In a 20 mm pneumatic cylinder working at 10 bar, the front half of the piston holds the ring magnet for the position switches and the guide ring that keeps metal off the barrel. From the plane where the rear half's 10.5 mm hub bears on it with 2.1 kN, the rear half's disc is 3 mm behind and the piston rod's 10 mm shoulder 6.3 mm ahead. Its other neighbours are the magnet (15 × 11 × 2.8 mm, glued), the guide ring (17 mm bore, 2.8 mm wide), a U-cup 20 × 14 × 2.55, a 6 mm stud sealed by a 6 × 1 O-ring at the bearing plane, and a rubber pad with an 8.5 mm hole in a 1 mm web, which lands with 1.1 kN. Yearly quantity: 4,000.

Magnet and guide ring share the same 3 mm of length, one inside the other. A skirt 2.9 mm long has a 15.2 mm pocket for the magnet and its glue, and a 16.96 mm outside as the ring's seat, which leaves a wall of 0.88 mm. It stops 0.1 mm short of the rear half, so the clamping force goes through the hub onto the pocket floor and not through this thin wall.

The part is turned from 6061-T6, which doesn't screen the magnet from the switches. Seat, pocket, bore and seal groove are cut in one chucking, so the ring runs true to the stud.

A 1 mm chamfer in the floor helps to squeeze the O-ring onto the stud. Ahead lie the 3 mm seal groove, a 1.5 mm flange and an 8.5 mm collar for the pad, whose web is caught by the rod's shoulder.

The model, in build123d:

```python
"""Piston front half. z runs forward from the piston's middle; the plane on which the rear half's hub bears is at z = 1.5."""

from build123d import *

EDGE_BREAK = 0.3
THREAD_SINK = 0.2  # countersink round the stud's plain bore, at the collar's end
STUD = 6
PISTON_D, PISTON_GAP = 19.5, 3  # the gap between the halves is the guide ring's groove
MAGNET_D = 15
MAGNET_PLAY = 0.2
SKIRT_L = 2.9  # the pocket's wall, on which the guide ring sits; it stops short of the rear half
PISTON_WALL, PISTON_FLANGE = 0.8, 1.5  # behind and before the seal
CUP_ROOT = 14
CUP_GROOVE = 3
GASKET_VEE = 1
RING_BORE, RING_SEAT_FIT = 17, 0.04  # the ring bears after 0.1 of side play, the piston's lands only after 0.25
COLLAR_D, COLLAR_L = 8.5, 1  # the pad's web lies round it, caught by the rod's shoulder or the nut
WALL_Z = PISTON_GAP / 2  # a half's inner face, from the piston's middle
CUP_Z = WALL_Z + PISTON_WALL  # a seal's heel, likewise
PAD_Z = CUP_Z + CUP_GROOVE + PISTON_FLANGE  # a pad's back, likewise
HALF_L = PAD_Z + COLLAR_L
UP = (Align.CENTER, Align.CENTER, Align.MIN)


def turned(*outline):
    """The solid that an outline of (radius, z) sweeps about Z."""
    with BuildPart() as solid:
        with BuildSketch(Plane.XZ):
            with BuildLine():
                Polyline(*outline, close=True)
            make_face()
        revolve(axis=Axis.Z)
    return solid.part


def recess(d, depth, chamfer_by):
    """A flat-bottomed hole with a chamfered mouth, from z = 0 down."""
    return turned((0, 0), (d / 2 + chamfer_by, 0), (d / 2, -chamfer_by), (d / 2, -depth), (0, -depth))


def piston_disc():
    """What both halves share: the seal's groove, the pad's collar and the bore for the stud."""
    with BuildPart() as disc:
        with Locations((0, 0, WALL_Z)):
            Cylinder(PISTON_D / 2, PAD_Z - WALL_Z, align=UP)
        chamfer(disc.faces().sort_by(Axis.Z)[-1].edge(), EDGE_BREAK)  # lead-in for the seal
        with Locations((0, 0, PAD_Z)):
            Cylinder(COLLAR_D / 2, COLLAR_L, align=UP)
        with BuildSketch(Plane.XZ), Locations((CUP_ROOT / 2, CUP_Z)):
            Rectangle(PISTON_D, CUP_GROOVE, align=Align.MIN)
        revolve(axis=Axis.Z, mode=Mode.SUBTRACT)
        with Locations((0, 0, HALF_L)):
            CounterSinkHole(STUD / 2, STUD / 2 + THREAD_SINK, counter_sink_angle=90)
    return disc.part


with BuildPart() as half:
    add(piston_disc())
    with Locations((0, 0, WALL_Z - SKIRT_L)):
        Cylinder((RING_BORE - RING_SEAT_FIT) / 2, SKIRT_L, align=UP)
    chamfer(half.faces().sort_by(Axis.Z)[0].edge(), EDGE_BREAK)
    with Locations(Plane.XY.offset(WALL_Z - SKIRT_L).reverse()):
        add(recess(MAGNET_D + MAGNET_PLAY, SKIRT_L, EDGE_BREAK), mode=Mode.SUBTRACT)
    with Locations(Plane.XY.offset(WALL_Z).reverse()):
        CounterSinkHole(STUD / 2, STUD / 2 + GASKET_VEE, counter_sink_angle=90)

result = half.part
```
